Two of these parts, 96 mm apart, form a sprung rocker that carries one front corner of a survey boat's frame. Take the pivot as datum, x aft and z up, in mm. The pivot bush is 14 across; a spring bar is held by M6 at (-25, 55), a tie bar by M6 at (58, 74), a 12 mm stop pin passes at (-140, 94), and a tip block takes M5 screws at (-488, 128) and (-410, 122). A floor plate joins the two sides from x = -386 aft for 280, falling 7° from z = 111. Each part carries 75 N down at x = -452 and 625 N from the spring, which pushes aft and 15° upward. The tip sinks 10° and rises 5°, above a flat deck 20 below the pivot. Crews handle it, in salt spray; 80 a year.

A lever about half a metre long with light loads wants depth, not thickness. I use 4 mm 6061-T6, laser-cut, with five windows that leave a truss.

The plate is shallow at the tip and deepest near the pivot and spring, where the bending is greatest. At x = -150 the moment is 75 N × 0.30 m = 23 N·m. The two chords there are about 10 mm wide and 35 mm apart, so they carry about 650 N each, or 16 MPa.

The lower edge stops 14 mm under the pivot. Through the whole swing it stays more than 3 mm above the deck. The windows leave solid metal for 19 mm all round the centre of the spring bar's screw, which brings in the largest force.

Hands reach these edges, so they are broken 0.3 mm with a hand router. The bush's seat and the stop pin's hole are reamed in line after the sides are welded to the floor, so the pins run square.

The part in FreeCAD (millimetres):

```python
"""Rocker side, about the pivot. Drawn flat: y here is the brief's z, and the thickness runs along z."""

import math
import FreeCAD as App
import Part
from FreeCAD import Vector

CLEAR = {3: 3.4, 4: 4.5, 5: 5.5, 6: 6.6, 8: 9.0, 12: 12.2, 16: 16.3}
BUSH_OD = 14
ROCKER_T = 4
ROCKER_OUTLINE = [(-510, 140, 4), (-510, 118, 4), (-385, 106), (-150, 62), (-52, 40), (-16, -14, 12), (30, -14, 12), (74, 62, 8), (72, 88, 8)]
ROCKER_WINDOWS = [[(-380, 124), (-272, 113), (-272, 90), (-380, 110)], [(-270, 113), (-150, 102), (-150, 68), (-270, 90)], [(-130, 97), (-130, 64), (-48, 46)], [(-122, 100), (-42, 50), (-42, 92)], [(-10, 89), (48, 84), (-10, 40)]]
ROCKER_WEB = 8
TIE_AT = (58, 74)
TOE_SCREWS = [(-488, 128), (-410, 122)]
SPRING_EYE = (-25, 55)
STAY_PEG = (-140, 94)
UP = Vector(0, 0, 1)


def outline(points):
    """A face through (x, y) corners; a third number rounds that corner."""
    spots, edges, ends = [Vector(p[0], p[1], 0) for p in points], [], []
    for k, p in enumerate(spots):
        r = points[k][2] if len(points[k]) > 2 else 0
        back, on = (spots[k - 1] - p).normalize(), (spots[(k + 1) % len(spots)] - p).normalize()
        half = back.getAngle(on) / 2
        run = r * math.cos(half) / math.sin(half)
        ends.append((p + back * run, p + (back + on).normalize() * (r / math.sin(half) - r) if r else None, p + on * run))
    for (a, middle, b), (c, _, _) in zip(ends, ends[1:] + ends[:1]):
        if middle is not None:
            edges.append(Part.Arc(a, middle, b).toShape())
        if (c - b).Length > 1e-6:
            edges.append(Part.LineSegment(b, c).toShape())
    return Part.Face(Part.Wire(edges))


def beside(points, by):
    """The corners of the closed line that runs by to the left of the given one."""
    spots, out = [Vector(x, y, 0) for x, y in points], []
    for k, p in enumerate(spots):
        back = p - spots[k - 1]
        on = spots[(k + 1) % len(spots)] - p
        a, b = UP.cross(back).normalize(), UP.cross(on).normalize()
        q = p + (a + b) * (by / (1 + a.dot(b)))
        out.append((q.x, q.y, back.cross(on).z))
    return out


def window(nodes, web, r=2):
    """The opening between truss members of width web whose centrelines meet at the nodes."""
    way = math.copysign(1, beside(nodes, 0)[0][2])
    return outline([(x, y, r) for x, y, _ in beside(nodes, way * web / 2)])


def hole(at, radius):
    return Part.makeCylinder(radius, ROCKER_T, Vector(at[0], at[1], 0))


thickness = Vector(0, 0, ROCKER_T)
plate = outline(ROCKER_OUTLINE).extrude(thickness)

cuts = [window(nodes, ROCKER_WEB).extrude(thickness) for nodes in ROCKER_WINDOWS]
cuts += [hole(at, CLEAR[6] / 2) for at in (SPRING_EYE, TIE_AT)]
cuts += [hole(at, CLEAR[5] / 2) for at in TOE_SCREWS]
cuts.append(hole(STAY_PEG, 6))
cuts.append(hole((0, 0), BUSH_OD / 2))

result = plate.cut(cuts)
Part.show(result)
```
